Design the floor that carries the battery and, behind it, the customer's mapping camera. Datum: x from the centre line, y aft of the nose, z up.

- Battery: 3.2 kg, 196 wide, 94 long, centred at y = 369, underside at z = −38. Two 20 x 1 mm straps go round it and the floor at x = ±60.
- Camera: 1.5 kg, centred at y = 456 on the same level. Four M4 screws on 124 x 48 mm enter bonded nuts with 7 mm spigots. The lens barrel, up to 54 mm, looks down through the floor.
- Support: two 3 mm cross beams at y = 340 and 385, with seats at z = −41 and end posts 198 mm apart. Under each strap the seats have a notch, 22 mm wide and 2 mm deep. At the back, a frame with its front face at y = 495.5 has two slots, 20.2 x 3.2 mm, at x = ±70, z = −39.5.

Everything sees 3 g. We build 60 a year.

One flat sheet can serve both loads, since battery and camera sit at the same level. I laser-cut it from 3 mm birch plywood, which fits the frame's slots with two 20 mm tenons.

The battery rests almost directly on the beams, so its part of the floor has an 80 x 66 mm opening to save weight. The camera hangs between the rear beam and the frame, 109 mm apart. At 3 g its 44 N bends the floor by about 1.1 N·m. The weakest section is across the lens hole, where 168 − 60 = 108 mm is left: 1,100 / 162 = 7 MPa, which birch plywood carries easily along its face grain. Across it 3 mm plywood is several times weaker, so the face grain must run fore and aft.

The lens hole is 60 mm, 3 mm clear all round. The nut holes are 7.2 mm. Two slots of 22 x 3 mm just behind the battery let the straps through. The floor is 196 mm wide under the battery and 168 mm behind it.

CAD program (FreeCAD, mm):

```python
"""Battery floor. Behind the battery it runs on as the camera's seat. Its upper face is z = 0 here, and z = -38 in the brief"""

import FreeCAD as App
import Part
from FreeCAD import Vector

SIDES = (1, -1)  # left, right
PAYLOAD_Y, PAYLOAD_LENS, PAYLOAD_PITCH, PAYLOAD_TENONS = 456, 60, (124, 48), (-70, 70)  # seat for the mapping camera
PLY = 3
PLAY, TENON = 0.1, 20  # each side of a slot in plywood; width of a tenon
MID_FRAME_Y = 497
FLOOR_HALF = 80
NUT_D = 7
BATTERY = (196, 94, 80)
BATTERY_Y = 369
STRAPS_X, STRAP = (-60, 60), (20, 1)
PAYLOAD_NUTS = [(s * PAYLOAD_PITCH[0] / 2, PAYLOAD_Y + e * PAYLOAD_PITCH[1] / 2) for s in SIDES for e in SIDES]


def plate(x, y, length, width):
    """Box through the plywood, centred on x, y"""
    return Part.makeBox(length, width, PLY, Vector(x - length / 2, y - width / 2, -PLY))


def disc(x, y, radius):
    """Cylinder through the plywood, centred on x, y"""
    return Part.makeCylinder(radius, PLY, Vector(x, y, -PLY))


back, end = BATTERY_Y + BATTERY[1] / 2, MID_FRAME_Y - PLY / 2 - PLAY

floor = plate(0, (back + end) / 2, 2 * FLOOR_HALF + 8, end - back)
tenons = [plate(x, end, TENON, 2 * (PLY + PLAY)) for x in PAYLOAD_TENONS]
floor = floor.multiFuse(tenons + [plate(0, BATTERY_Y, *BATTERY[:2])]).removeSplitter()

window = plate(0, BATTERY_Y, 80, 66)
window = window.makeFillet(12, [e for e in window.Edges if abs(e.Length - PLY) < 1e-6])

cuts = [window]
cuts += [plate(x, back + 1.5, STRAP[0] + 2, 3) for x in STRAPS_X]
cuts.append(disc(0, PAYLOAD_Y, PAYLOAD_LENS / 2))
cuts += [disc(x, y, NUT_D / 2 + PLAY) for x, y in PAYLOAD_NUTS]
floor = floor.cut(cuts)

result = floor
Part.show(result)
```
